Please design the poppet of a direct-acting relief valve that passes 45 L/min; 3,000 a year. Zero is the seat's 5 mm sealing edge, and lengths run toward the spring.

The seat has a 9 mm bore from 0 to 12.5, with four 4 mm outlets centred at 2.5. The housing beyond it is 12 mm inside. The spring is 11.5 mm outside and 6.9 inside, with a rate of 66.6 N/mm. It stands between 14.5 and 37.5 as set, and its outer end can be screwed in by another 1.5 mm. It is solid at 17.3 mm and must never get there.

Inside the spring, a 6 mm rod moves with its outer end; the rod's tip is at 27 as set. The poppet must shut tightly against about 180 bar and must not chatter. The oil jet leaving the edge tends to pull it shut.

Every closing hammers the cone on its edge, so the poppet is 100Cr6 bearing steel, hardened and ground. A 45° flank closes on the 5 mm edge and centres itself.

Behind the cone a lip flares to 7.5 mm and turns the jet outward, to counter the pull that shuts the valve. How much it recovers needs a flow test. A half-round groove behind the lip leaves room for the oil.

An 8.95 mm piston, 8 mm long, runs in the seat's bore and keeps the cone square. Oil passes it mainly along a flat 0.35 mm deep, which damps quick movements.

The spring bears on an 11 mm flange at 14.5, round a 6 mm stem that ends at 24.5. The stem meets the rod after 2.5 mm of lift, or 1 mm with the spring screwed fully in. Either way the spring stops at 20.5 mm, 3.2 mm short of solid.

The part in FreeCAD (millimetres):

```python
"""Relief poppet."""

from math import radians, tan
import FreeCAD as App
import Part
from FreeCAD import Vector

ROOT_R = 0.5  # fillet at the stem's foot, and width of the undercut's floor beside the flange
ORIFICE = 5
DAMPER_BORE, DAMPER_PLAY, DAMPER_FLAT, DAMPER = 9, 0.05, 0.35, (3.5, 11.5)
CONE_ANGLE, CONE_TIP, STALK_D, STEM_D, STEM_L, FLANGE_D, FLANGE = 45, 2, 5.5, 6, 10, 11, (13, 14.5)
LIP_ANGLE, LIP_ROOT_D, LIP_D, LIP_R = 80, 6.5, 7.5, 1  # a lip turns the jet outward to counter its closing force; how much it recovers needs a flow test


def rim(part, d, z):
    """The round edge of diameter d at the height z."""
    return [
        e for e in part.Edges
        if isinstance(e.Curve, Part.Circle) and abs(e.Curve.Radius - d / 2) < 1e-3 and abs(e.Curve.Center.z - z) < 1e-3
    ]


RELIEF_CONE = [(d / 2, (d - ORIFICE) / 2 / tan(radians(CONE_ANGLE))) for d in (CONE_TIP, LIP_ROOT_D)]
LIP_EDGE = (LIP_D / 2, RELIEF_CONE[1][1] + (LIP_D - LIP_ROOT_D) / 2 / tan(radians(LIP_ANGLE)))
STALK_R = (LIP_D - STALK_D) / 2  # of the half-round groove between lip and piston
DAMPER_R, STEM_END = (DAMPER_BORE - DAMPER_PLAY) / 2, FLANGE[1] + STEM_L
UNDERCUT_R = DAMPER_R - 0.5
POPPET_LIP = [*RELIEF_CONE, LIP_EDGE, (LIP_D / 2, DAMPER[0] - 2 * STALK_R)]
POPPET_FRONT = [*[(DAMPER_R, z) for z in DAMPER], (UNDERCUT_R, FLANGE[0] - ROOT_R), (UNDERCUT_R, FLANGE[0]), (FLANGE_D / 2, FLANGE[0])]
POPPET_BACK = [(STEM_D / 2 - 1, STEM_END), (STEM_D / 2, STEM_END - 1), (STEM_D / 2, FLANGE[1]), (FLANGE_D / 2, FLANGE[1])]

tip = (0, RELIEF_CONE[0][1])
lip = [Vector(x, 0, z) for x, z in [tip, *POPPET_LIP]]
body = [Vector(x, 0, z) for x, z in [(LIP_D / 2, DAMPER[0]), *POPPET_FRONT, *POPPET_BACK[::-1], (0, STEM_END), tip]]
groove = Part.Arc(lip[-1], Vector(STALK_D / 2, 0, DAMPER[0] - STALK_R), body[0]).toShape()
profile = Part.Wire([*Part.makePolygon(lip).Edges, groove, *Part.makePolygon(body).Edges])

poppet = Part.Face(profile).revolve(Vector(0, 0, 0), Vector(0, 0, 1), 360)
poppet = poppet.makeFillet(LIP_R, rim(poppet, LIP_ROOT_D, RELIEF_CONE[1][1]))
poppet = poppet.makeFillet(ROOT_R, rim(poppet, STEM_D, FLANGE[1]))
poppet = poppet.cut(
    Part.makeBox(DAMPER_BORE, DAMPER_BORE, FLANGE[0] - ROOT_R, Vector(DAMPER_R - DAMPER_FLAT, -DAMPER_BORE / 2, 0))
)

result = poppet
Part.show(result)
```
